- Strikes dry wood, bark and shells in a mill, and sometimes a nail or stone.
- It swings on a 30 mm rod set 200 mm from the rotor's axis. The rotor turns at 1,800 rpm, and its tips should reach about 75 m/s.
- Tubes of 40 mm diameter on the rod hold it sideways. The next hammer's track is 24 mm away.
- Measured from the rotor's axis, a fixed anvil begins at 410 mm and the screen at 417 mm.
- A tube of 100 mm diameter surrounds the axis. On hitting iron, the hammer must fold back by 60° or more, either way.
- Edges wear fast, so each piece should offer several.
- 1,920 a year, plus replacements.

Speed fixes the length: 400 mm × 188.5 rad/s is 75 m/s, so the tip lies 200 mm from the pivot. The corners then sweep 401.5 mm and pass the anvil by 9 mm.

The hammer is a flat bar, 235 × 70 × 8 mm, with a 30.5 mm hole at each end. Turned over and then hung from its other hole, it gives four working corners. Folded back, it meets the central tube only after about 155°.

It weighs 0.94 kg and pulls with 9.4 kN. Across the hole that is 30 MPa, so wear decides the material. C45 is laser cut, the holes are bored, and the skin is induction hardened from end to end. The core stays tough, so a nail does not snap it.

The part in OpenSCAD (millimetres):

```openscad
// Hammer. The origin is the centre of the rod's hole, 200 mm from the rotor's axis; x points outward to the tip, z along the rod.

$fn = 96;

SWING_R = 400;
ROD_R = 200;
ROD_HOLE = 30.5;
HAMMER_W = 70;
HAMMER_T = 8;
HAMMER_L = SWING_R - ROD_R + HAMMER_W / 2;
eye = ROD_HOLE;

module hammer() {
    linear_extrude(HAMMER_T, center = true)
        difference() {
            translate([(HAMMER_L - HAMMER_W) / 2, 0])
                offset(r = 1) offset(delta = -1)
                    square([HAMMER_L, HAMMER_W], center = true);
            for (x = [0, HAMMER_L - HAMMER_W])
                translate([x, 0])
                    circle(d = eye);
        }
}

hammer();
```
